A frame carrying a glider's battery rolls ±40° inside the hull. This shaft joins the frame to its front bearing and carries the gear that turns it. Measure forward from the frame's front plate.

- Front plate: 14 mm thick, with a 12 mm reamed bore and four M4 countersunk screws from behind, at radius 12, at 45° to the vertical.
- Gear: aft face at 36 mm, 8 mm thick, bore 18, four M3 countersunk screws from the front at radius 13.5, on the vertical and horizontal.
- Ball bearing 6002 (15 × 32 × 9): from 54 to 63 mm, its inner ring clamped by an M6 screw and washer.
- A worm crosses above; its thread comes to 19 mm from the axis.

Torque peaks at 5 N·m. The bearing takes 360 N sideways when the glider is set down hard, and 90 N endwise in a steep dive. Dry; 30 a year.

All the interfaces are round and on one axis, so this is a turned part, in 6061-T6, with its threads drilled in a jig.

The body is 36 mm across, which passes the worm by 1 mm. At that size the M3 threads at radius 13.5 keep 3 mm of metal outside them. The body runs the full 36 mm from plate to gear, long enough for M4 threads from one end and M3 from the other without meeting.

A pilot of 11.97 mm, 8 mm long, centres it in the frame's plate, and a seat of 17.97 mm centres the gear. The screws clamp the joints, which carry torque and bending. The seat runs on to 54 mm as the bearing's shoulder. Its worst bending is at the gear's face: 360 N × 22.5 mm / 573 mm³ = 14 MPa.

The 15 mm journal ends 0.2 mm short of the bearing's face, so the washer clamps the ring and not the shaft.

CAD program (FreeCAD, mm):

```python
"""Roll shaft. X runs forward along its axis; the front face of the frame's front plate lies at X = 432."""

import FreeCAD as App
import Part
from FreeCAD import Vector
from math import cos, radians, sin

FORE = Vector(1, 0, 0)
AFT = Vector(-1, 0, 0)
PITCH = {3: 0.5, 4: 0.7, 6: 1}
EDGE = 0.5  # lead-in chamfer of the pilot


def tapped(at, along, size, depth, lead=1.5):
    """The cutter of a tapped hole: the thread, and the core drilled three pitches deeper. It starts a little above its mouth."""
    pitch = PITCH[size]
    thread = Part.makeCylinder(size / 2, lead + depth, at - along * lead, along)
    core = Part.makeCylinder((size - pitch) / 2, depth + 3 * pitch, at, along)
    return thread.fuse(core).removeSplitter()


def radial(angle):
    return Vector(0, sin(radians(angle)), cos(radians(angle)))


def around(x, r, angle):
    return Vector(x, 0, 0) + radial(angle) * r


def angles(count, first=0):
    return [first + 360 * k / count for k in range(count)]


def lathed(outside):
    """The solid round piece from the (x, r) points of its outside, rising along X."""
    points = [(outside[0][0], 0), *outside, (outside[-1][0], 0), (outside[0][0], 0)]
    outline = Part.makePolygon([Vector(x, r, 0) for x, r in points])
    return Part.Face(outline).revolve(Vector(0, 0, 0), Vector(1, 0, 0), 360)


MOUNT_X = (483, 495)
PITCH_TRAVEL = 120
BLOCK_X = (36, 52)
PLATE_T = 10
BATTERY_L = 226
HEAD_T = 14
BATTERY_X = BLOCK_X[1] + PITCH_TRAVEL / 2 + PLATE_T
CARRIAGE_X = BATTERY_X + BATTERY_L
HEAD_X = CARRIAGE_X + PLATE_T + PITCH_TRAVEL / 2
HEAD_FACE = HEAD_X + HEAD_T
SPOOL_D = 36
GEAR_X = 468
GEAR_BORE = 18
BEARING_X = MOUNT_X[1] - 9
SPOOL_SCREW_R, GEAR_SCREW_R, SPOOL_PILOT = 12, 13.5, 12
SPOOL_AFT = [
    (HEAD_FACE - 8, SPOOL_PILOT / 2 - EDGE),
    (HEAD_FACE - 8 + EDGE, SPOOL_PILOT / 2 - 0.015),
    (HEAD_FACE, SPOOL_PILOT / 2 - 0.015),
    (HEAD_FACE, SPOOL_D / 2),
]
SPOOL_FORE = [
    (GEAR_X, SPOOL_D / 2),
    (GEAR_X, GEAR_BORE / 2 - 0.015),
    (BEARING_X - 0.3, GEAR_BORE / 2 - 0.015),
    (BEARING_X, GEAR_BORE / 2 - 0.3),
    (BEARING_X, 7.5),
    (MOUNT_X[1] - 0.7, 7.5),
    (MOUNT_X[1] - 0.2, 7),
]
SPOOL_END_HOLE = tapped(Vector(MOUNT_X[1] - 0.2, 0, 0), AFT, 6, 12)
SPOOL_HOLES = [
    *(tapped(around(HEAD_FACE, SPOOL_SCREW_R, a), FORE, 4, 12.5) for a in angles(4, 45)),
    *(tapped(around(GEAR_X, GEAR_SCREW_R, a), AFT, 3, 9) for a in angles(4)),
]

part = lathed(SPOOL_AFT + SPOOL_FORE)
for hole in [SPOOL_END_HOLE, *SPOOL_HOLES]:
    part = part.cut(hole)

result = part
Part.show(result)
```
